- Keeps bag film and loose labels from being sucked through a suction cup into the vacuum line.
- It sits on the end of an aluminium adapter with a 22 mm bore; the flat rim round that bore is 25.2 mm across.
- The blower draws 0.3 bar below room pressure. At least 100 m³/h must pass with the cup open, for a loss of 20 kPa at most.
- If film covers it whole, it bears the full 0.3 bar.
- It lies inside a soft cup that folds toward it: 2 mm deep at most, with no sharp edges.
- Each robot has one cup fitted and three in a rack, so 1,200 a year.

The flow sets the open area. At 20 kPa air runs at about 182 m/s, so 100 m³/h needs 0.0278 / (0.62 x 182) = 246 mm². Six sectors and a 7 mm centre hole give about 300 mm², out of the bore's 380.

The bars between the sectors are about 1 mm wide. The disc is 25 mm across, which leaves a 1.5 mm rim to glue on the adapter.

It is cut by laser from 0.5 mm stainless 304, thin enough to stay out of the cup's way. Fully covered, it carries 380 x 0.03 = 11.4 N, or 1.9 N a bar. Taken as a free cantilever with its load 4 mm from the rim, a bar bends with 1.9 x 4 = 7.6 N mm on a section of 0.042 mm³. That is about 180 MPa, under the steel's yield of some 210, and the ring round the centre hole helps. Corners are rounded by 0.6 mm, and the part is tumbled so that no edge cuts film or cup.

CAD program (CadQuery, mm):

```python
"""Cup screen."""

import math
import cadquery as cq


def polar(r, degrees):
    return r * math.cos(math.radians(degrees)), r * math.sin(math.radians(degrees))


stem = 26
bore = 22

r = bore / 2
sector = [(4.7, -24), (r, -27.5), (r, 0), (r, 27.5), (4.7, 24)]

window = (
    cq.Workplane("XY")
    .polyline([polar(radius, angle) for radius, angle in sector])
    .close()
    .extrude(0.5)
    .edges("|Z")
    .fillet(0.6)
)

screen = cq.Workplane("XY").circle((stem - 1) / 2).circle(7 / 2).extrude(0.5)
for k in range(6):
    screen = screen.cut(window.rotate((0, 0, 0), (0, 0, 1), 60 * k))

result = screen
```
